The amplifier in an optical power meter works with currents below a nanoampere and needs an earthed shield on its board. Datum: case centre line for x, case foot for y; heights from the board's component side. Millimetres.

- Circuit to cover: x 4 to 15, y 81 to 102.
- Four earthed holes, 1.3 diameter, at x 3.35 and 15.45, y 84 and 99. Board 1.2 thick; nothing may stand out on its far side, where the display lies.
- Photodiode leads come in from the y 107 end at heights of 5.5 to 6.8, 0.45 thick, and turn down into the board at x 6, 8 and 10, y 102. They must not touch the shield.
- Port shank and nut from y 104 up; lamp leads at x ±1.
- Battery at height 12.8.
- Tracks pass under the shield's edge and must not short to it.
- Soldered in place; 30,000 a year.

Thin sheet is enough for a shield that carries no load, and tinned steel solders well: 0.3 mm, stamped and bent from one flat.

It has a roof and three walls. The end toward the photodiode stays open, because the leads enter there. The roof's outside is 8.3 mm above the board, so its inside clears the leads by about 1 mm and the battery is still 4.5 mm away.

The two side walls stand on the hole lines. The 10 mm end wall stops 0.9 mm short of each, so all three walls fold down without meeting at a corner.

Four legs, 1 mm wide, pass through the 1.3 mm holes and end flush with the board's far side. Above each leg a shoulder 1.8 mm wide rests on the board and holds the rest of the edge 0.5 mm up, clear of the tracks.

CAD program (FreeCAD, mm):

```python
"""Screen can: a roof and three walls; the port's shank stands 1 mm beyond the open end.

x and y run from the case's centre line and foot. The board's component side is at z = 6.8, and heights above it run toward -z.
"""

import FreeCAD as App
import Part
from FreeCAD import Vector

CAN_THICK, CAN_X, CAN_Y, CAN_ROOF, CAN_LEGS = 0.3, (3.2, 15.6), (80, 103), -1.5, (84, 99)
CAN_LIFT, CAN_SHOULDER = 0.5, 1.8  # the can's rim clears the tracks under it: it stands on a shoulder at each leg, within the leg's pad
LEG_WIDE = 1
BOARD_Z, BOARD_THICK = 6.8, 1.2
BOARD_TOP = BOARD_Z + BOARD_THICK
LEGS = [(x, y) for x in (CAN_X[0] + CAN_THICK / 2, CAN_X[1] - CAN_THICK / 2) for y in CAN_LEGS]


def block(x, y, z):
    """A box over the spans x, y and z."""
    return Part.makeBox(x[1] - x[0], y[1] - y[0], z[1] - z[0], Vector(x[0], y[0], z[0]))


def about(middle, width):
    return middle - width / 2, middle + width / 2


def roof_edges(box, direction):
    """The box's edges along direction at its lowest z."""
    return [
        e for e in box.Edges
        if abs(e.tangentAt(e.FirstParameter).dot(direction)) > 0.99
        and e.CenterOfMass.z < box.BoundBox.ZMin + 0.001
    ]


def round_foot(box, radius):
    edge = min(roof_edges(box, Vector(1, 0, 0)), key=lambda e: e.CenterOfMass.y)
    return box.makeFillet(radius, [edge])


def round_sides(box, radius):
    return box.makeFillet(radius, roof_edges(box, Vector(0, 1, 0)))


t, rim, (left, right), (foot, top) = CAN_THICK, BOARD_Z - CAN_LIFT, CAN_X, CAN_Y

end_x = (left + 4 * t, right - 4 * t)
end = round_foot(block(end_x, CAN_Y, (CAN_ROOF, rim)), 2 * t).cut(
    round_foot(block(end_x, (foot + t, top), (CAN_ROOF + t, rim)), t)
)

side_y = (foot + 3 * t, top)
can = round_sides(block(CAN_X, side_y, (CAN_ROOF, rim)), 2 * t).cut(
    round_sides(block((left + t, right - t), side_y, (CAN_ROOF + t, rim)), t)
)

parts = [end]
for x, y in LEGS:
    parts.append(block(about(x, t), about(y, CAN_SHOULDER), (rim, BOARD_Z)))
    parts.append(block(about(x, t), about(y, LEG_WIDE), (BOARD_Z, BOARD_TOP)))

result = can.multiFuse(parts).removeSplitter()
Part.show(result)
```
